A front lift swings on pins that stand out from one side of a plate, with no second support. Design the seat that holds one such pin.

- The pin has a 25 mm shank that enters 22 mm deep, then an M12 thread that ends 38 mm below the seat's face.
- The thread must pull the shank's end hard on to a floor; the shank carries the load.
- Worst load: 21 kN across the pin, 16 mm outside the seat's face.
- The seat goes into a steel plate 18 or 20 mm thick. Its face stands 4 to 16 mm proud of the plate, depending on the place.
- Behind the face there is 40 mm of room.
- Mud and water; pins are changed in the workshop.
- Yearly need: 100.

A pin held at one end needs a deep, stiff socket. I turn a round boss from S355, which welds well to the plates, 60 mm across and 38 long. That leaves 17.5 mm of wall round the shank and 2 mm of the room behind.

The bore is 25 mm and 22 deep, with a flat floor. Beyond it an M12 thread runs through the last 16 mm, so tightening seats the shank and the thread stays out of the bending.

With the 0.5 mm lead-in taken off, 21.5 mm of bore carries the load. Direct pressure is 21,000 / (25 x 21.5) = 39 MPa. The moment about the socket's middle, 572 N m, adds 297 at the edges. The sum of 336 MPa is about the yield of S355 at this thickness, so the worst case has no margin beyond what the clamped shank end takes. Outer edges have 1 mm chamfers.

The model, in CadQuery:

```python
"""Short boss."""

import cadquery as cq

BOSS_D = 60
BOSS_L = 38
PIN_D = 25
PIN_SOCKET_L = 22
PIN_THREAD = 12

boss = (
    cq.Workplane("XY")
    .circle(BOSS_D / 2)
    .extrude(-BOSS_L)
    .faces("|Z")
    .edges()
    .chamfer(1)
    .faces(">Z")
    .workplane(origin=(0, 0, 0))
    .cboreHole(PIN_THREAD, PIN_D, PIN_SOCKET_L)
    .faces(">Z")
    .edges(cq.selectors.RadiusNthSelector(0))
    .chamfer(0.5)
)

result = boss
```
